A sander's dust bag is put on and taken off by hand through this part, which must seal and stay on when the bag is snagged with 40 N. Measure from the end of the tool's outlet pipe. Towards the tool, the pipe grows from 35 mm across to 35.2 mm at 9.5 mm back, widens to 36.3 mm by 12 mm back and reaches 36.4 mm at a shoulder 19.2 mm back; two opposite lugs, 3 mm thick and 38.6 mm across their tops, stand 14.5 mm back; an O-ring of 2.5 mm cord lies 3.5 mm back in a groove 31.5 mm across at its floor. Away from the tool comes the bag's stiff frame: a rim 48.2 mm across at 4.5 mm, then a 46.4 mm ring over which the bag's 0.8 mm cloth hem lies from 5 to 11 mm. The air carries fine dust. Quantity: 100,000 a year.

Polypropylene suits a part that is twisted daily and must give a little at a snap. It is injection moulded along its axis, with two side jaws for slots and finger ribs.

The lugs enter by grooves in the bore, and a 16° turn brings them into 3.2 mm slots. At 40 N each lug presses with 20 N on about 2.8 mm² of projected area, or 7 MPa. Two opposite slots let the bag go on either way up. A 0.25 mm bump gives a faint click, and the O-ring's friction resists turning back.

The bore clears the pipe by 0.2 mm and squeezes the O-ring by a fifth. The sleeve round it is a separate wall of about 1.6 mm inside the flared mouth, which avoids a thick section.

The mouth is 47.6 mm across, so the hem is jammed in a 0.6 mm gap. The frame's rim snaps into a groove 0.24 mm deep, shallow enough to strip off the core. Its hold at 40 N is to be tested.

CAD program (FreeCAD, mm):

```python
"""Bag collar. x runs along the outlet pipe (the spigot), away from the tool; the pipe's end, from which the brief measures, is at x = 77."""

import math
import FreeCAD as App
import Part
from FreeCAD import Vector

DRAFT = 0.6
SLOPE = math.tan(math.radians(DRAFT))
BEYOND = 60  # past the collar's outside
OUTLET_END = 57.8
SPIGOT_R = 17.5
SPIGOT_END = 77
LUG_X, LUG_D, LUG_TOP, TWIST = 62.5, 3, 19.3, 16  # the bag's bayonet
SPIGOT_ROOT = [(OUTLET_END + 0.1, 18.2), (65, 18.13), (67.5, 17.6)]  # wider at the lugs, so that the collar's slots pass clear of the O-ring
COLLAR = [(58, 20.5), (68, 21), (75, 26), (88, 26)]
COLLAR_PLAY, COLLAR_MOUTH, SLEEVE_R, SLEEVE_X, BARB = 0.2, 23.8, 19.3, 71, 0.28
COLLAR_SLOT, DETENT_R, DETENT_H = LUG_D + 0.2, 1.5, 0.25
COLLAR_PAD, COLLAR_RIBS, COLLAR_RIB_PITCH = [(74.5, 12.5), (79, 17), (87, 15), (87, -19), (79, -19), (74.5, -15.5)], 6, 4.5
HEM_X = 82
FRAME_X = 78.5
FRAME_STEP = HEM_X - 0.5

ORIGIN, X_AXIS, Y_AXIS = Vector(0, 0, 0), Vector(1, 0, 0), Vector(0, 1, 0)


def beside(line, gap, closed=False):
    """The line moved to its right by the gap."""
    path = [line[-1], *line, line[0]] if closed else line
    ways = [(Vector(*q) - Vector(*p)).normalize() for p, q in zip(path, path[1:])]
    normals = [Vector(w.y, -w.x, 0) for w in (ways if closed else [ways[0], *ways, ways[-1]])]
    moved = [
        Vector(*p) + (a + b) * (gap / (1 + a.dot(b)))
        for p, a, b in zip(line, normals, normals[1:])
    ]
    return [(v.x, v.y) for v in moved]


def grown(outline, gap):
    turn = sum(p[0] * q[1] - q[0] * p[1] for p, q in zip(outline, [*outline[1:], outline[0]]))
    return beside(outline, math.copysign(1, turn) * gap, True)


def strip(line, width):
    return beside(line, width / 2) + beside(line, -width / 2)[::-1]


def polygon(points):
    return Part.makePolygon([*points, points[0]])


def prism(outline, slope=SLOPE, true_at=0, start=-1, end=BEYOND):
    """An outline in x and z, drawn out towards -y from start to end, growing by the slope."""
    ends = [
        polygon([Vector(x, -y, z) for x, z in grown(outline, slope * (y - true_at))])
        for y in (start, end)
    ]
    return Part.makeLoft(ends, True, True)


def turned(profile):
    """A solid of revolution from (x, r) about x."""
    face = Part.Face(polygon([Vector(x, 0, r) for x, r in profile]))
    return face.revolve(ORIGIN, X_AXIS, 360)


def spigot_r(x):
    return SPIGOT_R + SLOPE * (SPIGOT_END - x)


def collar_form():
    top = COLLAR[-1][1]
    pad = prism(COLLAR_PAD, -SLOPE, true_at=25, start=5).common(
        turned([(70, 0), (70, top - 0.5), (76, top + 1), (90, top + 1), (90, 0)])
    )
    core = turned([(70, 0), (70, top + 0.3), (90, top + 0.3), (90, 0)])
    for k in range(COLLAR_RIBS):
        z = 12 - k * COLLAR_RIB_PITCH
        pad = pad.cut(prism(strip([(77, z), (85.5, z - 5.5)], 1.3), 0).cut(core))

    start, end = COLLAR[0][0], COLLAR[-1][0]
    body = turned([(start, 0), *COLLAR, (end, 0)])
    bends = [
        e for e in body.Edges
        if isinstance(e.Curve, Part.Circle) and start + 1 < e.Curve.Center.x < end - 1
    ]
    body = body.makeFillet(6, bends)
    return body.fuse(pad).fuse(pad.mirror(ORIGIN, Y_AXIS)).cut(collar_slots())


def collar_slots():
    """The bayonet's two slots; a detent keeps each lug at its end."""
    run = LUG_TOP * math.sin(math.radians(TWIST))
    r, y, high, low = COLLAR_SLOT / 2, -12, 0.05, -run - 0.05
    a, b = Vector(LUG_X - r, y, high), Vector(LUG_X + r, y, high)
    c, d = Vector(LUG_X + r, y, low), Vector(LUG_X - r, y, low)
    outline = Part.Wire([
        Part.Arc(a, Vector(LUG_X, y, high + r), b).toShape(),
        Part.LineSegment(b, c).toShape(),
        Part.Arc(c, Vector(LUG_X, y, low - r), d).toShape(),
        Part.LineSegment(d, a).toShape(),
    ])
    detent = Part.makeCylinder(
        DETENT_R, 18, Vector(LUG_X - COLLAR_SLOT / 2 - DETENT_R + DETENT_H, y, -1.2), Vector(0, -1, 0)
    )
    slot = Part.Face(outline).extrude(Vector(0, -18, 0)).cut(detent)
    return slot.fuse(slot.rotated(ORIGIN, X_AXIS, 180))


def collar_cores():
    """The taper for the spigot with the grooves by which the lugs enter; the mouth with a groove for the frame's barb."""
    start, meet, neck, groove = COLLAR[0][0], SPIGOT_END + 0.5, FRAME_X - 1.5, COLLAR_MOUTH + BARB - 0.04
    near, far = SPIGOT_ROOT[0][1] + COLLAR_PLAY, spigot_r(meet) + COLLAR_PLAY
    ramp = [(x + 0.5, r + COLLAR_PLAY) for x, r in SPIGOT_ROOT[1:]]

    width, height, depth = 2 * LUG_TOP + 0.4, LUG_D + 0.6, LUG_X - 20
    ends = []
    for d in (0, depth):
        x, y, z = LUG_X - d, width / 2 + d * SLOPE, height / 2 + d * SLOPE
        ends.append(polygon([Vector(x, -y, -z), Vector(x, y, -z), Vector(x, y, z), Vector(x, -y, z)]))
    taper = Part.makeLoft(ends, True, True).rotated(ORIGIN, X_AXIS, TWIST).fuse(
        turned([(20, 0), (20, near + 1), (start, near + 0.5), (start + 1, near), *ramp, (meet, far), (meet, 0)])
    )
    mouth = turned([
        (meet, 0), (meet, SLEEVE_R), (SLEEVE_X, SLEEVE_R + 0.15), (SLEEVE_X, SLEEVE_R + 1.4),
        (neck, COLLAR_MOUTH - 0.5), (FRAME_STEP - 1, groove - 0.02), (FRAME_STEP, groove),
        (FRAME_STEP + 0.7, COLLAR_MOUTH), (FRAME_STEP + 50, COLLAR_MOUTH + 50 * SLOPE), (FRAME_STEP + 50, 0),
    ])
    return taper, mouth


taper, mouth = collar_cores()
collar = collar_form().cut(taper).cut(mouth)

result = collar
Part.show(result)
```
